This is the middle layer of a small servo's case. It holds the motor and carries off its heat: 1.1 W steadily, 10 W for moments. Sizes in mm; x runs toward the lead from the body's centre, z up from the lower face.

- Outline 23 x 12, corners R1; height 9.5 between two plastic layers.
- Motor Ø10, upright at x −5.4, bonded in, entering from below.
- Four 1.2 screws run through at x ±10.2, y ±4.7.
- Potentiometer at x 5.8, z 7.5 to 9.5: Ø6.6, with ears 9.8 across the body.
- Lugs of both neighbours enter 0.7 at x 3.2; they measure 9.9 over their outer faces.
- The circuit board lies against the lower face and must be pressed down at its lead-end corners, x up to 8.5, |y| 2.3 to 4.9.
- The lead's rubber neck, 4 wide, crosses the end wall; it stands up to z 0.6 when free and must be squeezed down to 0.45, to grip the lead. Its flange starts 1 inside the end face.
- 30,000 a year.

Heat and a constant section point to extruded 6063, sawn to length, faced and drilled. At 30,000 a year the die pays for itself.

The motor seat is bored to 10.1 mm, leaving 0.05 mm a side for glue and 0.95 mm of wall at the body's sides. A 0.2 mm chamfer leads the can in from below. The bay beside it is 10 mm wide, which clears the potentiometer's ears and locates the lugs with 0.05 mm a side.

Seat and bay form one hollow. Their outlines would cross in two sharp horns, so a 7.8 mm throat cuts those back. The seat still wraps about 260 degrees of the can, so the motor cannot move sideways.

The screws run in 1.4 mm holes, through the solid corners beside the motor and through two posts at the lead end. Those posts are 4 mm long, so they reach x 7.5 and press on the last millimetre of the board. A notch 4 mm wide and 0.45 mm deep takes the lead's neck in the 1 mm end wall and squeezes it by 0.15 mm.

The part in CadQuery (millimetres):

```python
"""Middle case."""

import math
import cadquery as cq

BODY_L, BODY_W, CORNER_R = 23, 12, 1
CAP_H = 3
CASE_H = 9.5
Z_CASE = CAP_H
LEAD_IN = 0.2
SCREW_INSET = 1.3
SCREW_X, SCREW_Y = BODY_L / 2 - SCREW_INSET, BODY_W / 2 - SCREW_INSET
SCREW_HOLE_D = 1.4
POST, POST_R = 2.75, 1.2  # corner post round each screw
CLAMP_L = 4  # the two posts at the lead end reach over the board's corners
FINE, COARSE = 0.2, 0.3
MOTOR_PINION, WHEEL_1 = (FINE, 10, 0.4, 0.01), (FINE, 42, -0.4, 0.03)
PINION_3, OUTPUT_WHEEL = (COARSE, 11, 0.35, 0.01), (COARSE, 29, -0.35, 0.01)


def centres(pinion, wheel):
    return pinion[0] * (pinion[1] + wheel[1]) / 2


OUTPUT_X = 5.8
MIDDLE_X = OUTPUT_X - centres(PINION_3, OUTPUT_WHEEL)
MOTOR_X = MIDDLE_X - centres(MOTOR_PINION, WHEEL_1)
MOTOR_D = 10
CASE_WALL, CASE_R = 1, 0.5
SEAT_D = MOTOR_D + 0.1  # bonded motor seat
BAY_X, THROAT_W = -0.9, 7.8
Z_LEAD = 2.4
RELIEF_H = 2.4
RELIEF_NECK_W = 4
NOTCH_H = RELIEF_H - 0.3  # cap and case squeeze the relief onto the lead


def case_void(seat_d=SEAT_D):
    """The one hollow of the extrusion: motor seat, throat and electronics bay."""
    end_x, side_y = BODY_L / 2 - CASE_WALL, BODY_W / 2 - CASE_WALL
    post_x, post_y = BODY_L / 2 - CLAMP_L, BODY_W / 2 - POST
    half = [
        (MOTOR_X, THROAT_W / 2),
        (BAY_X, THROAT_W / 2),
        (BAY_X, side_y),
        (post_x, side_y),
        (post_x, post_y),
        (end_x, post_y),
    ]

    def is_post(edge):
        c = edge.Center()
        return math.hypot(c.x - post_x, abs(c.y) - post_y) < 0.01

    def is_corner(edge):
        c = edge.Center()
        return any(math.hypot(c.x - x, abs(c.y) - y) < 0.01 for x, y in half[1:4] + half[5:])

    return (
        cq.Workplane("XY")
        .polyline(half + [(x, -y) for x, y in reversed(half)])
        .close()
        .extrude(CASE_H)
        .edges("|Z")
        .filter(is_post)
        .fillet(POST_R)
        .edges("|Z")
        .filter(is_corner)
        .fillet(CASE_R)
        .union(cq.Workplane("XY").center(MOTOR_X, 0).circle(seat_d / 2).extrude(CASE_H))
    )


case = (
    cq.Workplane("XY")
    .rect(BODY_L, BODY_W)
    .extrude(CASE_H)
    .edges("|Z")
    .fillet(CORNER_R)
    .cut(case_void())
)
case = case.cut(
    cq.Workplane("XY")
    .rarray(2 * SCREW_X, 2 * SCREW_Y, 2, 2)
    .circle(SCREW_HOLE_D / 2)
    .extrude(CASE_H)
)
# Lead-in of the motor seat
case = case.cut(
    cq.Workplane(obj=cq.Solid.makeCone(SEAT_D / 2 + LEAD_IN, SEAT_D / 2, LEAD_IN, cq.Vector(MOTOR_X, 0, 0)))
)
# Notch for the lead relief
case = case.cut(
    cq.Workplane("XY")
    .center(BODY_L / 2, 0)
    .rect(3 * CASE_WALL, RELIEF_NECK_W)
    .extrude(Z_LEAD + NOTCH_H / 2 - Z_CASE)
)

result = case
```
